At each end of a belt-driven slide sits a split end block. It needs a buffer to catch the carriage if braking fails. Two slides move one bridge, so two buffers always act together. There are four per machine, 240 a year.

Datum is the block's inner face and the slide's axis, which lies in the block's split plane. At the end of normal travel the carriage's nose, 15 mm wide and 14 mm high, is 33 mm from the face. Braking needs the next 17.5 mm free. After 30 mm of overrun metal meets metal.

Each buffer must absorb 2.45 J, and may have 150 N of motor push behind it as well. In front of the face there is 18 mm of width between two guide shafts and 23 mm of height between the runs of a toothed belt. The block's halves can be milled to hold whatever you design. Light oil is present.

With 17.5 mm kept free for braking, the buffer may stand out 15.5 mm at most. I use 15 mm, so contact comes at 18 mm of overrun and 12 mm remain before metal meets.

A 12 x 12 mm body fits between the shafts and the belt runs, and the nose covers its whole face. In NBR of 80 Shore A, which stands the oil, I estimate 90 N/mm. Then 2.45 J squeezes it √(2·2450/90) = 7.4 mm. With 150 N still pushing it gives 9.2 mm, inside the 12. That is over half its length, where rubber is no longer linear, so the figure needs a test.

The root is a T-head, 18 mm high and 4 mm thick with round ends, which the two block halves close round. It needs neither screw nor glue. The whole outline is flat, so the buffer is cut from 12 mm sheet without a mould.

The model, in CadQuery:

```python
"""Y buffer. It stands out of the block's face (x = 0) toward -x, and y runs along the block's height.
The sheet lies on z = 0, so the slide's axis and the block's split plane are at z = 6."""

import cadquery as cq

Y_HOUSING = 550
Y_TRAVEL = 350
BAR_HALF = 67
BUFFER, BUFFER_HEAD, BUFFER_HEAD_AT = 12, (4, 18), 4
Y_OVERTRAVEL = 18
Y_BUFFER = (Y_HOUSING - Y_TRAVEL) / 2 - BAR_HALF - Y_OVERTRAVEL


def buffer_shape(reach, thick):
    """A rubber buffer: its T-head lies between the halves of an end block, whose face is at x = 0."""
    length = reach + BUFFER_HEAD_AT
    return (
        cq.Workplane("XY")
        .center(BUFFER_HEAD_AT, 0)
        .slot2D(BUFFER_HEAD[1], BUFFER_HEAD[0], 90)
        .extrude(thick)
        .moveTo(-length / 2, 0)
        .rect(length, BUFFER)
        .extrude(thick)
    )


thick = BUFFER

result = buffer_shape(Y_BUFFER, thick)
```
